A belt drive stands upright on a robot carriage, and one part must hold its reducer and both idlers in line. Take the reducer's shaft as the datum. The reducer has an 80 mm frame, a 60 mm pilot 3 mm high, and four M6 threads on a 70 mm circle. The idlers' axles, each on an M8 screw, stand 49 mm to either side and 61.6 mm below. The carriage's deck lies 52 mm below the shaft, with M6 threads at ±70 mm, 6 mm in front of the reducer's face, and a window 122 x 14 mm between them, which starts 1 mm behind that face and opens in front to 186 x 35 mm for the idlers and the belt. The belt pulls sideways with up to 1,236 N, 101 mm below the shaft; reducer and motor weigh 4.8 kg, centred about 100 mm behind the reducer's face. 300 are made a year.

The idlers sit lower than the deck, so the part has to stand on the deck and hang through it as well. I cut it from 12 mm 6061-T6 plate on a mill, because the pilot bore and the idler holes must agree.

Two ears, 20 mm high, rest on the deck and take long M6 screws from above. Between them a chin 116 mm wide goes through the window with 3 mm free at each end and 1 mm behind; in front of it the window is open. It ends 21.4 mm under the deck and leaves 7.8 mm of metal below the idler holes.

The belt pulls 49 mm under the ears: 1,236 x 0.049 = 61 N m, or about 430 N on one screw over 140 mm. The drive's weight behind the plate adds 47 x 0.1/0.006/2 = 390 N a screw, and M6 preload covers both. The reducer centres in a 60 mm bore 4 mm deep. Its screw heads sink 6 mm, flush with the face that the pulley runs past.

The model, in build123d:

```python
"""Traverse motor plate. Origin: on the shaft's axis, at the reducer's face; y points up, z along the shaft toward the pulley."""

import math
from types import SimpleNamespace as Sizes
from build123d import *

X, Y, Z = Vector(1, 0, 0), Vector(0, 1, 0), Vector(0, 0, 1)
BOTH = (-1, 1)
CLEAR = {3: 3.4, 4: 4.5, 5: 5.5, 6: 6.6, 8: 9, 12: 13.5}
SINK = {4: 8.2, 5: 9.5, 6: 11, 8: 14}
GUIDE_20 = Sizes(w=20, h=17.5, waist=14.6, hole=6, head=9.5, sink=8.5, top=30, gap=4.6, wide=44, long=77.5, steel=50.5, bx=36, by=32, screw=5, deep=6)
SHOULDER = 2
MOUNT_T = 12
PILOT_DEPTH = 4
LARGE = Sizes(  # 80 mm frame and HTD 8M belt
    name="Large", frame=80, length=95, adapter=35, pilot=60, circle=70, screw=6, shaft=20, key=6, key_l=22, key_depth=3.5, set_screw=(6, 12),
    motor_pilot=70, motor_circle=90, motor_shaft=19, motor_shaft_l=35, hub=44, hub_screw=14.5,
    pitch=8, teeth=24, outside=59.75, flange=66, width=25, band=2.2, tooth=3.4, groove=5.4,
    idler=80, bearing="6001", bore=12, ring=17.1, race=28, race_w=8, lip=6, circlip=(29.4, 1.2), axle_screw=(8, 40), axle_hole=8.5,
    clamp_l=50, clamp_w=50, grip_t=8, clamp_t=12, clamp_sink=5.5, clamp_holes=(34, 37), clamp_screw=(5, 16), pull_screw=6)
BELT_BITE = 0.2  # the belt's tension presses its soft back so far onto the idlers
PEDESTAL_H = 260
BEAM_H = 80
BEAM_TOP = PEDESTAL_H + BEAM_H
PAD_T = 9.6
CARRIAGE_T = 22
DECK = BEAM_TOP + PAD_T + GUIDE_20.top + CARRIAGE_T - SHOULDER
DRIVE_Z = 52
TRAVERSE_IDLERS = (-49, 49)
TRAVERSE_DROP = DECK + DRIVE_Z - (BEAM_TOP + LARGE.grip_t + LARGE.band)  # pulley's axis to the belt's back
BRACKET_HOLES, BRACKET_EAR, BRACKET_CHIN = 140, 20, 58


def grid(du, dv, about=(0, 0)):
    return [(about[0] + a * du / 2, about[1] + b * dv / 2) for a in (BOTH if du else (0,)) for b in (BOTH if dv else (0,))]


def square_on(circle):
    return grid(circle / math.sqrt(2), circle / math.sqrt(2))


def on_y(y, points):
    return [(x, y, z) for x, z in points]


def on_z(z, points):
    return [(x, y, z) for x, y in points]


def frame(at, z=Z, x=None):
    return Location(Plane(at, x_dir=x or (Y if abs(Vector(z).X) > 0.9 else X), z_dir=z))


def outline(corners):
    """A face from corners (u, v) or (u, v, radius)."""
    spots, edges, ends = [Vector(c[0], c[1]) for c in corners], [], []
    for k, corner in enumerate(corners):
        here = spots[k]
        back, on = (spots[k - 1] - here).normalized(), (spots[(k + 1) % len(spots)] - here).normalized()
        if len(corner) < 3:
            ends.append((here, here))
            continue
        r, half = corner[2], math.radians(back.get_angle(on)) / 2
        ends.append((here + back * (r / math.tan(half)), here + on * (r / math.tan(half))))
        edges.append(Edge.make_three_point_arc(ends[-1][0], here + (back + on).normalized() * (r / math.sin(half) - r), ends[-1][1]))
    edges += [Edge.make_line(a[1], b[0]) for a, b in zip(ends, ends[1:] + ends[:1]) if (a[1] - b[0]).length > 1e-6]
    face = Face(Wire(edges))
    return face if face.normal_at().Z > 0 else -face


def along_z(zs, *faces, mode=Mode.ADD):
    extrude([Plane.XY.offset(zs[0]) * f for f in faces], amount=zs[1] - zs[0], dir=Z, mode=mode)


def bosses(d, points, way, length, mode=Mode.ADD):
    with Locations(*[frame(p, way) for p in points]):
        Cylinder(d / 2, length, align=(Align.CENTER, Align.CENTER, Align.MIN), mode=mode)


def holes(d, points, way, depth):
    bosses(d, points, way, depth, Mode.SUBTRACT)


def counterbores(size, points, way, depth, sink):
    holes(CLEAR[size], points, way, depth)
    holes(SINK[size], points, way, sink)


def idler_axes(drive, idlers, drop):
    return [(x, drive.idler / 2 - BELT_BITE - drop) for x in idlers]


def drive_seat(drive):
    """In a motor plate: the reducer's H7 pilot bore and screw holes."""
    holes(drive.pilot, [(0, 0, 0)], Z, PILOT_DEPTH)
    holes(drive.shaft + 16, [(0, 0, 0)], Z, MOUNT_T)
    counterbores(drive.screw, on_z(MOUNT_T, square_on(drive.circle)), -Z, MOUNT_T, drive.screw)


half = [(BRACKET_CHIN, LARGE.idler / 2 - TRAVERSE_DROP - 12, 6), (BRACKET_CHIN, -DRIVE_Z, 2.8), (BRACKET_HOLES / 2 + 8, -DRIVE_Z), (BRACKET_HOLES / 2 + 8, BRACKET_EAR - DRIVE_Z), (43, BRACKET_EAR - DRIVE_Z, 6), (43, 43, 12)]
with BuildPart() as plate:
    along_z((0, MOUNT_T), outline(half + [(-c[0], *c[1:]) for c in half[::-1]]))
    drive_seat(LARGE)
    holes(LARGE.axle_screw[0], on_z(0, idler_axes(LARGE, TRAVERSE_IDLERS, TRAVERSE_DROP)), Z, MOUNT_T)
    holes(CLEAR[6], on_y(-DRIVE_Z, grid(BRACKET_HOLES, 0, (0, MOUNT_T / 2))), Y, BRACKET_EAR)

result = plate.part
```
